- Carries a paddle wheel at each end of a toy boat's motor, and a driving pinion inside it.
- Positions run along the axle from the motor's middle, port positive.
- Motor walls: 2.2 mm holes, between 4.6 and 6.5 mm to port and 4.5 and 6.5 mm to starboard, where a boss inside thickens the wall.
- Wheels: hubs 4.4 mm long, centred 37.8 mm out on each side, gripping in a 1.92 mm bore over the middle 1.2 mm only, so that a thumb can seat them; the bore opens to 2.05 mm on either side. No steel may stick out past them.
- Pinion: slides on from port. Bore 2.2 mm from −4.35 to 0.55, then a step to 2.1 mm up to 4.45. It must not turn on the axle, and its step needs a stop.
- Torque 2 N mm. Wheels are pushed on by thumb, with up to 45 N.
- Tap water, stored wet.
- 100,000 a year.

Plain 2 mm wire suits every neighbour: it runs in the 2.2 holes, slips through the pinion's 2.1 bore and is tight in the hubs. So the axle is cut from wire, not turned. At 80 long its ends lie flush with the hubs' outer faces. Both ends are pointed by 0.3 mm, which starts the wheels straight under a thumb.

The pinion needs a grip that the hubs don't touch. A coarse knurl raises the wire to 2.3 from −3.5 to 0.5, so it bites into the 2.2 part of the bore and lies wholly between the walls. Its port end is the stop for the pinion's step.

There is also a finely fluted band on each side of the motor.

C10C steel upsets and knurls easily, and the loads are small. Zinc plating protects it in tap water, though wet storage will mark it in time.

The model, in build123d:

```python
"""Axle."""

from build123d import *

LEAD_IN = 0.3
AXLE_D, AXLE_L = 2, 80
BANDS, FLUTES, FLUTE_W = [(-15.5, -9), (10.5, 22.5)], 16, 0.1
SEAT_KNURL_D, SEAT_KNURL_Z, SEAT_KNURL_L = 2.3, 0.5, 4  # the coarse knurl that holds the pinion, over its crests


def axle_profile():
    """The axle's outline as (radius, z), from the starboard end."""
    r, crest, end = AXLE_D / 2, SEAT_KNURL_D / 2, AXLE_L / 2
    seat_end, rise = SEAT_KNURL_Z - SEAT_KNURL_L, crest - r
    return [(0, -end), (r - LEAD_IN, -end), (r, LEAD_IN - end), (r, seat_end - LEAD_IN), (crest, seat_end), (crest, SEAT_KNURL_Z), (r, SEAT_KNURL_Z + rise),
            (r, end - LEAD_IN), (r - LEAD_IN, end), (0, end)]


with BuildPart() as axle:
    with BuildSketch(Plane.XZ):
        Polygon(*axle_profile(), align=None)
    revolve(axis=Axis.Z)
    for start, end in BANDS:
        with BuildSketch(Plane.XY.offset(start)):
            with PolarLocations(AXLE_D / 2, FLUTES):
                Rectangle(FLUTE_W, FLUTE_W, rotation=45)
        extrude(amount=end - start, mode=Mode.SUBTRACT)

result = axle.part
```
